First segment of a robotic finger, for index and ring. Datum: knuckle hinge, y toward the palm, z up the finger.
- Knuckle mount: 9 mm wide, on a 2 mm pin, about which this segment turns 70° toward the palm. The deck lies 10 below the hinge and must stop backward bending.
- Next segment: hinge at z 43, tongue 8 wide, folding 84° toward the palm. Its hinge pins are 2 mm.
- A link 2 mm thick runs inside, from (−6, 1) on the mount to the tongue's palm side.
- A second link starts on a 2 mm pin at (−7, 43), which this segment holds.
- The drive rod acts 14 mm from the hinge, to the rear and 33° below level, on the thumb side. Its bush is clamped by an M2 screw on a face 4.75 mm from the middle.
- Rod force 31 N; the upper hinge carries about 100 N at stall.
- Neighbouring fingers at 22.5 mm pitch. 400 a year.

A hollow limb with forks at both ends and a lever on one side can't be moulded simply, and 400 a year doesn't justify trying. It is nylon powder, printed, with the pin seats reamed in line to 1.99 mm so that they grip.

The segment is 16.5 mm wide. Two 3.5 mm cheeks straddle the mount with 0.25 mm each side. At the top an 8.5 mm slot takes the next tongue, and the palm side slopes away below it so that the next segment can fold. A channel 13.4 × 8 mm leaves the link room to swing.

The lever grows from one cheek. A 0.5 mm pad makes it 4 mm thick, the length of a brass M2 insert, so the screw clamps the bush against brass. A heel under the lever meets the deck after 0.3 mm. The other cheek is cut back, which leaves the link's anchor pin within reach.

The part in build123d (millimetres):

```python
"""Proximal."""

import math
from build123d import *

TIGHT = 1.98
GAP = 0.25  # beside the tongue and the knuckle mount
SEAT_PLAY = 0.3  # between shoulders, and between heel and deck
LEAD_IN, SMALL_LEAD_IN = 0.4, 0.3
INSERT = {2: 3, 3: 4}
INSERT_LENGTH = 4
FINGER_WIDTH = 16.5
LONG = 43
PROXIMAL_SECTIONS = ((9.5, 9.5), (8.7, 8.7))  # half width and half depth at root and top
SHOULDER, STOP_FLAT, CHEEK_RADIUS = 7, 3.5, 8.3
PALM_RELIEF = (7.5, 20)  # how far below a joint the slope toward the palm starts and ends
TONGUE, FORK_DEPTH, FORK_LEAD_IN = 8, 10.5, 1
CHANNEL_DEPTH = 13.4
BACK_WINDOW, PALM_WINDOW, THUMB_WINDOW = (14, 2), (16, 3), (10.5, 3)  # height above the knuckle, corner radius
CHEEK_CUT = [(-4, -10), (-4, 2.5), (-12, 7), (-12, -10)]
MOUNT_WIDTH = 9
MOUNT_HEIGHT = 10
MOUNT_RADIUS = 4.5
CROSS_PIN = (-7, 0)
CROSS_BOSS = 4.6
LEVER, LEVER_BOSS = (14, 33), 4.2  # radius, and degrees below the level on a straight finger
LEVER_PAD = (7, 0.5)  # across and high: it makes the lever as thick as its insert is long
HEEL = 6.5  # how far behind the knuckle the heel reaches; the deck that it meets when a finger is pushed back ends at 6
EAR_FACE = MOUNT_WIDTH / 2 + GAP
LOW = (Align.CENTER, Align.CENTER, Align.MIN)
X = Vector(1, 0, 0)


def turned(point, flexion):
    """A point turned toward the palm about its joint."""
    c, s = math.cos(math.radians(flexion)), math.sin(math.radians(flexion))
    return (point[0] * c + point[1] * s, point[1] * c - point[0] * s)


def heading(start, end):
    """Degrees from +z toward +y."""
    return math.degrees(math.atan2(end[0] - start[0], end[1] - start[1]))


def lever_pin(lever):
    return turned((-lever[0], 0), -lever[1])


def facing(point, way):
    """The place whose z axis points that way."""
    return Plane(Vector(point), z_dir=Vector(way)).location


def block(x, y, z, mode=Mode.ADD):
    """A box between three pairs of limits."""
    with Locations((sum(x) / 2, sum(y) / 2, sum(z) / 2)):
        Box(abs(x[1] - x[0]), abs(y[1] - y[0]), abs(z[1] - z[0]), mode=mode)


def bore(mouth, way, diameter, depth, lead_in=0.0):
    """A flat-bottomed hole from its mouth inward."""
    with Locations(facing(mouth, way)):
        Cylinder(diameter / 2, depth, align=LOW, mode=Mode.SUBTRACT)
        if lead_in:
            Cone(diameter / 2 + lead_in, diameter / 2, lead_in, align=LOW, mode=Mode.SUBTRACT)


def cross_hole(point, diameter, width=2 * FINGER_WIDTH, lead_in=SMALL_LEAD_IN):
    """A hole right through a finger piece, along its hinges, with a lead-in at each end of that width.
    At the default width both lead-ins lie outside the segment, and its pin seats have none."""
    for s in (-1, 1):
        bore((s * width / 2, *point), X * -s, diameter, width / 2, lead_in)


def tangent_hull(a, radius_a, b, radius_b):
    """Two circles and the web between their common tangents."""
    along = heading(a, b)
    spread = math.degrees(math.acos((radius_a - radius_b) / math.dist(a, b)))
    touching = ((a, radius_a, 1), (b, radius_b, 1), (b, radius_b, -1), (a, radius_a, -1))
    corners = [Vector(c) + Vector(turned((0, r), along + s * spread)) for c, r, s in touching]
    with BuildSketch() as hull:
        with BuildLine():
            Line(corners[0], corners[1])
            ThreePointArc(corners[1], Vector(b) + Vector(turned((0, radius_b), along)), corners[2])
            Line(corners[2], corners[3])
            ThreePointArc(corners[3], Vector(a) - Vector(turned((0, radius_a), along)), corners[0])
        make_face()
    return hull.sketch


def outline(*corners):
    """A polygon through these corners, whichever way round they run."""
    area = sum(a[0] * b[1] - b[0] * a[1] for a, b in zip(corners, corners[1:] + corners[:1]))
    with BuildSketch() as sketch:
        Polygon(*(corners if area > 0 else corners[::-1]), align=None)
    return sketch.sketch


def symmetric(half):
    """A polygon from the corners of its half at +x."""
    return outline(*half, *[(-x, y) for x, y in half[::-1]])


def slab(sketch, plane, span, mode=Mode.ADD):
    """A sketch on a plane, extruded between two heights above that plane."""
    extrude(plane.offset(min(span)) * sketch, abs(span[1] - span[0]), dir=plane.z_dir, mode=mode)


def front_slab(sketch, y, mode=Mode.ADD):
    """An (x, z) sketch, extruded between two values of y."""
    slab(sketch, Plane.XZ, (-y[0], -y[1]), mode)


def tapered_tube(bottom, top, sections):
    """A round limb that tapers between two heights."""
    with BuildPart() as limb:
        for z, (half_width, half_depth) in zip((bottom, top), sections):
            with BuildSketch(Plane.XY.offset(z)):
                Circle(half_width) if half_width == half_depth else Ellipse(half_width, half_depth)
        loft()
    return limb.part


def fork_profile(bottom, length):
    """Side view of a segment: a flat toward the back stops the next one, and it is relieved toward the palm."""
    radius, far = SHOULDER - SEAT_PLAY, FINGER_WIDTH
    with BuildSketch() as sketch:
        with BuildLine():
            Line((0, length + radius), (-STOP_FLAT, length + radius))
            RadiusArc((-STOP_FLAT, length + radius), (-STOP_FLAT - radius, length), -radius)
            Polyline((-STOP_FLAT - radius, length), (-far, bottom), (far, bottom), (far, length - PALM_RELIEF[1]), (radius, length - PALM_RELIEF[0]), (radius, length))
            RadiusArc((radius, length), (0, length + radius), -radius)
        make_face()
    return sketch.sketch


def fork_slot(length):
    with BuildSketch() as sketch:
        with Locations((0, length)):
            SlotOverall(2 * FORK_DEPTH, TONGUE + 2 * GAP, rotation=90)
        half, mouth = TONGUE / 2 + GAP, length + SHOULDER + 0.5
        add(symmetric([(half, mouth - 2 * FORK_LEAD_IN), (half + FORK_LEAD_IN, mouth)]))
    return sketch.sketch


def channel():
    """The hollow in which a link works."""
    with BuildSketch() as sketch:
        SlotOverall(CHANNEL_DEPTH, TONGUE, rotation=90)
    return sketch.sketch


length = LONG
side = -1
sections = PROXIMAL_SECTIONS
lever = LEVER
thumb = False

half = FINGER_WIDTH / 2
with BuildPart() as segment:
    add(tapered_tube(-CHEEK_RADIUS - 1, length + SHOULDER, sections))
    with BuildSketch(Plane.YZ):
        add(fork_profile(0, length))
        Circle(CHEEK_RADIUS)
    extrude(amount=half, both=True, mode=Mode.INTERSECT)
    # The cheek opposite the lever leaves the anchor pin in reach
    slab(outline(*CHEEK_CUT), Plane.YZ, (0, -side * FINGER_WIDTH), Mode.SUBTRACT)
    slab(tangent_hull(lever_pin(lever), LEVER_BOSS, (-3, 0), MOUNT_RADIUS), Plane.YZ, (side * EAR_FACE, side * half))
    block((side * EAR_FACE, side * half), (-HEEL, 0), (SEAT_PLAY - MOUNT_HEIGHT, 0))
    if not thumb:
        with Locations(facing((0, CROSS_PIN[0], length + CROSS_PIN[1]), X)):
            Cylinder(CROSS_BOSS / 2, FINGER_WIDTH)
        cross_hole((CROSS_PIN[0], length + CROSS_PIN[1]), TIGHT)
    for y, (top, corner) in ((-FINGER_WIDTH, BACK_WINDOW), (FINGER_WIDTH, THUMB_WINDOW if thumb else PALM_WINDOW)):
        with BuildSketch(Plane.XZ):
            with Locations((0, top)):
                RectangleRounded(2 * EAR_FACE, 4 * CHEEK_RADIUS, corner, align=(Align.CENTER, Align.MAX))
        extrude(amount=-y, mode=Mode.SUBTRACT)
    front_slab(fork_slot(length), (-FINGER_WIDTH, FINGER_WIDTH), Mode.SUBTRACT)
    slab(channel(), Plane.XY, (0, length), Mode.SUBTRACT)
    for point in ((0, 0), (0, length)):
        cross_hole(point, TIGHT)
    rod_face, pad_face, pad_way = (half, EAR_FACE, -X) if thumb else (EAR_FACE, half, X)  # the pad is on the face away from the rod
    with Locations(facing((side * pad_face, *lever_pin(lever)), pad_way * side)):
        Cylinder(LEVER_PAD[0] / 2, LEVER_PAD[1], align=LOW)
    # The rod's bush is clamped on the face of a brass insert, so that no nylon carries the screw's pull
    bore((side * rod_face, *lever_pin(lever)), pad_way * side, INSERT[2], INSERT_LENGTH + 1, LEAD_IN)

result = segment.part
```
